The swing of our air-driven table is set by a screw that a piston runs up against. Please design that screw; with two per unit we use 6,000 a year.

It works in an M8x1 thread through a cover 9.5 mm thick. From the cover's inner face, its tip must be adjustable from 0.8 mm inside the cover to 8.5 mm out into the cylinder. Outside, a 1.3 mm seal washer and a 5 mm lock nut sit on the cover, and the fitter turns the screw with a 4 mm hexagon key while holding the nut.

The tip carries a rubber pad, 6.4 mm across. The pad's stem is 3 mm in diameter and 3 mm long, with a barb 3.7 mm across that starts 1.5 mm from the pad and must snap in and stay. The piston rests on the pad with 353 N.

This is a threaded pin without a head, cold formed from 23MnB4 with its socket, thread rolled, then hardened and plated.

At 26.4 mm long, with the tip 8.5 mm into the cylinder, it still stands 8.4 mm out of the cover. Washer and nut take 6.3 mm of that. The 4 mm socket is 4 mm deep.

The tip is drilled 3 mm in diameter and 3 mm deep, then undercut to 3.8 mm from a depth of 1.5 mm, so that the pad's barb has a ledge to catch on. About 1.5 mm of steel remains between the undercut and the thread's root, and 353 N gives 14 MPa there.

Chamfers of 0.6 mm leave a 6.8 mm flat end, which supports the whole pad.

CAD program (CadQuery, mm):

```python
"""Stop bolt. The tip is z = 0."""

import math

import cadquery as cq

M8X1 = (8, 1, 7)
BOLT_L = 26.4
BOLT_CHAMFER = 0.6
SOCKET_AF = 4
SOCKET_DEPTH = 4
STEM_D = 3
STEM_L = 3
BARB_Z = 1.5
UNDERCUT_D = 3.8

socket = (
    cq.Workplane("XY", origin=(0, 0, BOLT_L))
    .polygon(6, SOCKET_AF / math.cos(math.pi / 6))
    .extrude(-SOCKET_DEPTH)
)
stem = cq.Workplane("XY").circle(STEM_D / 2).extrude(STEM_L)
undercut = (
    cq.Workplane("XY", origin=(0, 0, BARB_Z))
    .circle(UNDERCUT_D / 2)
    .extrude(STEM_L - BARB_Z)
)

bolt = (
    cq.Workplane("XY")
    .circle(M8X1[0] / 2)
    .extrude(BOLT_L)
    .edges("%CIRCLE")
    .chamfer(BOLT_CHAMFER)
    .cut(socket)
    .cut(stem)
    .cut(undercut)
)

result = bolt
```
